- Fixed round wall about the gears under a planetary mill's turning table. It keeps spilt slurry out and lets a hand in for greasing.
- Datum: top of the steel deck it stands on, z = 0, on the table's axis.
- It passes up through the chamber floor, whose top is at z = 170; the floor's hole is cut to suit. The wall is welded to deck and floor. Puddles may stand 10 mm deep.
- The table's underside is at z = 178. A greased groove in it, 554 to 578 in diameter and 8 deep, is there for the wall's edge.
- Inside, turning grease nipples sweep a circle of 542.
- Fitters reach in from 135 degrees: gears at z = 34 to 74, nipples up to z = 132.
- A curved cover closes that access with four M5 screws, 18 degrees to either side of it, at z = 45 and 125.
- No load but its own weight and splashes. 60 a year.

The wall has to clear the nipples inside and run in the groove above, so both set its diameter. A bore of 560 clears the nipples by 9. With a 6 mm wall the outside is 572, which leaves 3 on each side in the groove.

The height is 184. That puts the edge 14 above the chamber floor, over a 10 mm puddle, and 6 into the groove with 2 left above it.

I make it from S235 plate: cut flat by laser, rolled, and closed with one welded seam. The hand hole takes 121 of the 184 height, and left open it would let the plate kink there in the rolls. So its outline is cut while the plate is flat, but for small tabs, and the piece is cut free after rolling. The hole spans 32 degrees, about 156 mm at the bore, and z = 25 to 146, so gears and nipples are both in reach. Its corners have a radius of 10.

The four M5 holes are tapped straight into the wall after rolling; 6 mm gives them more than seven threads, so no nuts can fall among the gears. Powder coat follows welding.

CAD program (FreeCAD, mm):

```python
"""Gear case."""

import FreeCAD as App
import Part
from FreeCAD import Vector

BASE_H = 420
PLATE = 6
DECK_Z = 250
CASE_BORE = 560
KERB = 14
CASE_H = BASE_H + KERB - DECK_Z
HAND_TURN = 135
HAND_ARC = 32
HAND_HOLE = (25, 146)
HAND_R = 10
HAND_COVER_ARC = 40
HAND_SCREWS = [(side * (HAND_ARC + HAND_COVER_ARC) / 4, z) for side in (-1, 1) for z in (45, 125)]  # angle and height

ORIGIN = Vector(0, 0, 0)
Z_AXIS = Vector(0, 0, 1)


def curved(bore, thick, arc, low, high, corner):
    """A plate that is rolled about z, with its middle toward +x."""
    r = bore / 2
    outline = Part.makePolygon([
        Vector(r, 0, low),
        Vector(r + thick, 0, low),
        Vector(r + thick, 0, high),
        Vector(r, 0, high),
        Vector(r, 0, low),
    ])
    plate = Part.Face(outline).revolve(ORIGIN, Z_AXIS, arc)
    corners = [
        e for e in plate.Edges
        if isinstance(e.Curve, Part.Line) and abs(e.Vertexes[0].Z - e.Vertexes[-1].Z) < 1e-6
    ]
    return plate.makeFillet(corner, corners).rotated(ORIGIN, Z_AXIS, -arc / 2)


case = Part.makeCylinder(CASE_BORE / 2 + PLATE, CASE_H).cut(Part.makeCylinder(CASE_BORE / 2, CASE_H))
case = case.cut(
    curved(CASE_BORE - 2, PLATE + 2, HAND_ARC, *HAND_HOLE, HAND_R).rotated(ORIGIN, Z_AXIS, HAND_TURN)
)
for turn, z in HAND_SCREWS:
    screw = Part.makeCylinder(2.5, 3 * PLATE, Vector(CASE_BORE / 2 - PLATE, 0, z), Vector(1, 0, 0))  # M5
    case = case.cut(screw.rotated(ORIGIN, Z_AXIS, HAND_TURN + turn))

result = case
Part.show(result)
```
